The wrist's fork swings on a 40 mm shaft that comes in from the right. I need the piece that supports its far end in the left ear and sets the bearings.

From the fork's middle, in mm: the tapered bearing's inner ring, 40 bore, ends at 51. A lip seal for a 50 mm shaft sits from 52 to 60. The ear runs from 64 to 90 with a 55 H7 bore. The shaft ends at 81 with an M10 thread in it. A shim pack, 28 × 40 and about 2 thick, goes on the shaft's end, and it alone must decide how hard the bearing is pressed, up to 7.5 kN. Reckon with 5 kN across the ear.

The seal's running surface must not be scratched when the piece goes in. It will sit tight after years of work, and a fitter has to get it out. 300 a year.

It is a cup that slides over the shaft, turned from 42CrMo4, with seal track and ear seat ground.

The rim starts at 51 and pushes the bearing's inner ring: 7.5 kN on a ring of 40 to 50 mm is 11 MPa. The seal track is 50 mm, smaller than the ear's bore, so it passes untouched. Then comes the seat, 55.04 mm, a press in the ear. There 5 kN over 55 × 26 mm is under 4 MPa.

The bore is 40.08 mm and its floor lies at 83, which leaves 2 mm for the shims on the shaft's end. A countersunk M10 screw clamps floor, pack and shaft solid. The 68 mm flange must not touch the ear first, so it stands 1 mm clear, and the pack alone sets the preload.

The floor is 12 mm thick, and its hole is threaded M16. The M10 screw passes freely, and an M16 screw pushes the sleeve off.

The part in FreeCAD (millimetres):

```python
"""Wrist sleeve."""

import FreeCAD as App
import Part
from FreeCAD import Vector

COUNTERSINK = 22.4  # ISO 10642 M10
PRESS = 0.04
SLIP = 0.04
WRIST_BEARING = (40, 68, 19, 57)
WRIST_SEAL = (50, 68, 8)
SLEEVE_GAP = 1  # the wrist sleeve's flange stands clear of its ear
TIP_HALF = 60
WRIST_IN = 64
WRIST_FACE = 90
WRIST_SLEEVE_FACE = WRIST_FACE + SLEEVE_GAP
WRIST_EAR_BORE = 55  # wider than the seals' tracks, which pass it untouched
WRIST_SHOULDER = TIP_HALF - WRIST_SEAL[2] - 1
PIN_FLANGE, SLEEVE_FLOOR = 4, 12
SLEEVE_JACK_TAP = 16  # the M10 screw passes it; an M16 pushes the sleeve off

edge = 0.5
top = WRIST_SLEEVE_FACE + PIN_FLANGE
track_end = WRIST_IN - 1
track = WRIST_SEAL[0] / 2
seat = (WRIST_EAR_BORE + PRESS) / 2
flange = (WRIST_EAR_BORE + 13) / 2
journal = (WRIST_BEARING[0] + 2 * SLIP) / 2
hole = SLEEVE_JACK_TAP / 2
sink = COUNTERSINK / 2

# The half section (r, z); each outer edge is chamfered.
profile = [
    # the seal's track
    (journal + edge, WRIST_SHOULDER),
    (track - edge, WRIST_SHOULDER),
    (track, WRIST_SHOULDER + edge),
    (track, track_end),
    # the seat in the ear
    (seat - edge, track_end),
    (seat, track_end + edge),
    (seat, WRIST_SLEEVE_FACE),
    # the flange
    (flange - edge, WRIST_SLEEVE_FACE),
    (flange, WRIST_SLEEVE_FACE + edge),
    (flange, top - edge),
    (flange - edge, top),
    # the countersunk hole through the floor
    (sink, top),
    (hole, top - (sink - hole)),
    (hole, top - SLEEVE_FLOOR),
    # the bore that slides over the journal
    (journal, top - SLEEVE_FLOOR),
    (journal, WRIST_SHOULDER + edge),
]

points = [Vector(r, 0, z) for r, z in profile]
section = Part.Face(Part.makePolygon(points + points[:1]))
result = section.revolve(Vector(0, 0, 0), Vector(0, 0, 1), 360)
Part.show(result)
```
